This is the rear side window on the left of a toy helicopter's cabin, pressed in by a child's thumb and visible from all round.

Datum: the rotor's axis at belly level, y aft and z up, in mm.

- Seat: a recess 0.6 deep in a side wall domed to a radius of 155, whose crown lies 25.5 to the left of the datum at y 0, z 19. It follows a rounded wedge that spans y −10 to 30 and z 14 to 41, with 0.45 of room all round.
- Two holes in the seat, centred at (−3, 20.5) and (18.5, 33), each 4.7 long in y, 4.4 high in z and 3.2 deep.
- It must stay in when the toy is handled, yet go in with no more than 60 N over each hole.
- It must let light through and show no sink marks.
- 100,000 a year.

The holes are longer than they are high, so a round post can grip on two lines only. I make the posts 4.5 mm across: 0.1 mm tight above and below, 0.2 mm free fore and aft. That also absorbs a small fore-and-aft error in the distance between the holes. The expected push is 11 N a post, up to 18 N for a tight pair, still to be tested.

Transparent ABS, injection moulded, bends at the posts without cracking. The posts are 3.2 mm long below the seat, with a 0.3 mm lead-in and a 3.4 mm bore, which a web 0.4 mm thick crosses fore and aft.

The bore is so wide to keep sinks out of the face: where the posts meet the 1.1 mm pane, their walls should be no more than 60% of it, 0.66 mm. A 2.2 mm bore would leave 1.2 mm, some 110%; this one leaves 0.61 mm, 56%.

Posts so thin spring more easily, and the web makes up for part of that: it keeps them from spreading fore and aft as they are squeezed. Reckoned as a ring of ABS squeezed by 0.1 mm, a post with a 2.2 mm bore pushes back with 24 N per mm of its length, and would go in at 33 N. With the wide bore alone it is 2.8 N per mm, and 4 N to push in; with the web, 7.8 N per mm and 11 N. The web is 0.5 mm thick at the pane, and a slot across the core pin forms it. The hold is still only a third of the thick post's, so that test must also show that the window stays in.

The pane is a shallow dome with a 1.1 mm wall. It stands 1.9 mm above the cabin's side, with its edge rounded to 1.6 mm. Posts, rim and dome all draw in one direction, so a plain two-plate mould makes it.

The model, in FreeCAD:

```python
"""Left small window."""

import math

import FreeCAD as App
import Part
from FreeCAD import Vector

draft = 0.6  # degrees, on ribs, bosses and bores
slope = math.tan(math.radians(draft))
tight = 0.1  # across a push fit, which grips only on flats or short lands, so that a thumb closes it
lead_in = 0.3
half_width = 25.5
side_radius = 155  # each side is a shallow dome
side_apex_z = 19
recess = 0.6
small_outline = [(-3, 21, 7, 0), (9, 25.5, 15.5, 40), (24.5, 33.5, 5.5, -90)]
small_posts = [(-3, 20.5), (18.5, 33)]
window_proud, window_wall, window_edge = 1.9, 1.1, 1.6
post_hole, post_bore = 4.4, 3.4  # round posts are pushed into oblong holes, post_hole high; the wide bore keeps sinks out of the face
post_web = 0.4  # across each bore, fore and aft: it stiffens the thin post, so that it grips
post_length, grip = 3.2, 2.9


def contour(outline, x, inset):
    """The outline at x, drawn in by inset: a closed chain of tangent arcs. Points of the y, z plane are complex numbers."""

    def point(p):
        return Vector(x, p.real, p.imag)

    def bend(centre, radius, leaves, meets):
        middle = (leaves + meets) / abs(leaves + meets)
        return Part.Arc(*[point(centre + radius * out) for out in (leaves, middle, meets)]).toShape()

    spans = []
    for (y, z, r, arc), (y2, z2, r2, _) in zip(outline, outline[1:] + outline[:1]):
        a, b = complex(y, z), complex(y2, z2)
        gap = abs(b - a)
        if arc:
            along = ((arc - r) ** 2 - (arc - r2) ** 2 + gap**2) / (2 * gap)
            centre = a + (b - a) / gap * complex(along, -math.copysign(math.sqrt((arc - r) ** 2 - along**2), arc))
            leaves, meets = (a - centre) / (arc - r), (b - centre) / (arc - r2)
            edge = bend(centre, arc - inset, leaves, meets)
        else:
            leaves = meets = (b - a) / gap * complex(r - r2, math.sqrt(gap**2 - (r - r2) ** 2)) / gap
            edge = Part.LineSegment(point(a + (r - inset) * leaves), point(b + (r2 - inset) * meets)).toShape()
        spans.append((leaves, meets, edge, b, r2 - inset))
    edges = []
    for (_, meets, edge, corner, radius), following in zip(spans, spans[1:] + spans[:1]):
        edges.append(edge)
        edges.append(bend(corner, radius, meets, following[0]))
    return Part.Wire(edges)


def side_x(y, z, lift=0):
    return half_width - side_radius + math.sqrt((side_radius + lift) ** 2 - y**2 - (z - side_apex_z) ** 2)


def side_dome(lift):
    """All that lies within the cabin's left side, raised by lift."""
    centre = Vector(half_width - side_radius, 0, side_apex_z)
    return Part.makeSphere(side_radius + lift, centre).rotated(centre, Vector(0, 0, 1), 180)


def window_prism(outline, inset):
    """A window's outline, drawn out sideways with draft."""
    return Part.makeLoft([contour(outline, x, inset + (x - 22) * math.tan(math.radians(1))) for x in (8, 32)], True, True)


def turned_x(y, z, points):
    """Turned about a line along x through y, z; the points are x, r."""
    profile = [Vector(x, y + r, z) for x, r in points]
    face = Part.Face(Part.makePolygon(profile + profile[:1]))
    return face.revolve(Vector(0, y, z), Vector(1, 0, 0), 360)


def window_dome(outline, inset):
    """A side window as a solid, drawn in by inset."""
    body = window_prism(outline, inset).common(side_dome(window_proud - inset))
    edges = [e for f in body.Faces if isinstance(f.Surface, Part.Sphere) for e in f.Edges]
    return body.makeFillet(window_edge - inset, edges)


def side_window(outline, posts):
    """A shallow dome on a rim, with two hollow posts, for the left side."""
    r = (post_hole + tight) / 2
    pins = []
    for y, z in posts:
        tip = side_x(y, z, -recess) - post_length
        pins.append(turned_x(y, z, [(tip, post_bore / 2), (tip, r - lead_in), (tip + lead_in, r), (tip + lead_in + grip, r), (tip + 10, r + (10 - grip) * slope), (tip + 10, post_bore / 2 - 10 * slope)]))
        # The web starts behind the lead-in, and its ends lie within the post's wall
        start, root = post_web / 2, post_web / 2 + (10 - lead_in) * slope
        reach = post_bore / 2 + 0.2
        profile = [Vector(px, y - reach, pz) for px, pz in [(tip + lead_in, z - start), (tip + 10, z - root), (tip + 10, z + root), (tip + lead_in, z + start)]]
        pins.append(Part.Face(Part.makePolygon(profile + profile[:1])).extrude(Vector(0, 2 * reach, 0)))
    pins = pins[0].multiFuse(pins[1:]).common(side_dome(window_proud - window_wall / 2))
    window = window_dome(outline, 0).cut(side_dome(-recess)).cut(window_dome(outline, window_wall))
    return window.fuse(pins).removeSplitter()


def make_left_small_window():
    return side_window(small_outline, small_posts)


result = make_left_small_window()
Part.show(result)
```
